Two aluminium plates of a robot's gripper are drawn together at their rear corners by long screws, which also hang the gripper from its posts. Something must keep the plates apart at each screw.

- Facing surfaces of the plates: 56 mm apart and parallel.
- An M6 screw runs through on the axis; both plates have 6.6 mm holes there.
- Clamping force: about 5 kN.
- A moving link passes 13 mm from the axis at its closest.
- The nearest plate edge is 17 mm from the axis.
- Damp air near freezing.
- Two in each gripper, eight a year.

The part only has to be the right length, square at its ends and strong enough for the screw. A turned sleeve gives all three, since both ends are faced true to one axis.

The length is 56 mm and the bore 6.6 mm, the same as the plates' holes. I make it 14 mm across, which leaves 6 mm to the passing link. The outer edges are broken by 0.3 mm, so each end bears on a ring from 6.6 to 13.4 mm, about 107 mm². At 5 kN that is 47 MPa, well within 6061-T6 and no harder on the plates than on the sleeve. Using the plates' own alloy also means that plates and sleeve shrink alike in the cold. It is anodised against the damp.

The part in CadQuery (millimetres):

```python
"""Plate spacer."""

import cadquery as cq

CLEARANCE = {2.5: 2.9, 3: 3.4, 4: 4.5, 5: 5.5, 6: 6.6, 8: 9}  # ISO 273 medium
GRIP_T = 8
GRIP_LOW = 92
GRIP_HIGH = 156
GRIP_FLOOR = GRIP_LOW + GRIP_T


def ring(outside, inside, z0, z1, edge=0):
    body = cq.Workplane("XY", origin=(0, 0, z0)).circle(outside / 2).extrude(z1 - z0)
    if edge:
        body = body.edges("%CIRCLE").chamfer(edge)
    return body.faces(">Z").workplane().hole(inside)


outside = 14
inside = CLEARANCE[6]
length = GRIP_HIGH - GRIP_FLOOR

result = ring(outside, inside, 0, length, 0.3)
```
